Lid for the wheel gearbox of a robot that crawls through wet steel pipes. The fitters want to see the chain and gears without opening it.

- The box's mouth is 102 × 325 mm, with an aluminium rim 6 mm wide along the sides.
- M3 threads, from the rear end and the centreline: at ±48 mm, from 20 to 300 mm in steps of 56; at ±17 mm, 4 and 317 mm from the end.
- A foam gasket, 1.5 mm thick, lies on the rim and has to be squeezed to 1 mm all round.
- The pipe wall passes at least 20 mm above the gasket.
- Stones and tools may knock it. It sees 0 to 40 °C.
- Each robot has three boxes, and twenty robots are built a year.

Seeing the gears calls for a clear sheet, and knocks rule out acrylic, which cracks. Polycarbonate does both jobs. The lid is flat and 60 a year pay for no mould, so it is routed from 4 mm sheet.

It covers the full 102 × 325 mm mouth, with its corners rounded to 2 mm. All sixteen threads are used, because the foam pushes back along the whole rim and the lid must not bow between screws. Nothing on the flat lid stops the screws at 1 mm, and drawn tight they would crush the foam and bow the sheet. So all heads are first brought to touch the lid on the loose foam, and each screw then gets one full turn, which is 0.5 mm, in two rounds of half a turn. The screws need a nylon patch to stay there, since thread locker can crack polycarbonate. With the gasket at 1 mm, the lid takes up only 4 of the free 20 mm above it.

Polycarbonate grows more than the aluminium box, by about 0.04 mm per metre and kelvin. The end screws lie 157 mm from the middle, so 20 K moves them by 0.13 mm. The 3.4 mm holes leave 0.2 mm round an M3 screw, which takes that up without straining the plastic.

The part in CadQuery (millimetres):

```python
"""Bogie cover. The centreline is x = 0, the rear end is y = -38, and the gasket's side is z = 0."""

import cadquery as cq

CLEAR = {3: 3.4, 4: 4.5, 5: 5.5, 6: 6.6, 8: 9}
SIDES = (-1, 1)
BOX_Y = 51
BOX_Z = (-38, 287)
LID_T = 4
SIDE_T = 6
FLOOR_T = 8
BOX_WALL = BOX_Y - SIDE_T
END_SCREWS = [(s * 17, z) for z in (BOX_Z[0] + FLOOR_T / 2, 279) for s in SIDES]
RIM_SCREWS = [-18 + 56 * k for k in range(6)]
LID_SCREWS = END_SCREWS + [(s * (BOX_WALL + SIDE_T / 2), z) for s in SIDES for z in RIM_SCREWS]

cover = (
    cq.Workplane("XY")
    .center(0, sum(BOX_Z) / 2)
    .rect(2 * BOX_Y, BOX_Z[1] - BOX_Z[0])
    .extrude(LID_T)
    .edges("|Z")
    .fillet(2)
)
holes = cq.Workplane("XY").pushPoints(LID_SCREWS).circle(CLEAR[3] / 2).extrude(LID_T)

result = cover.cut(holes)
```
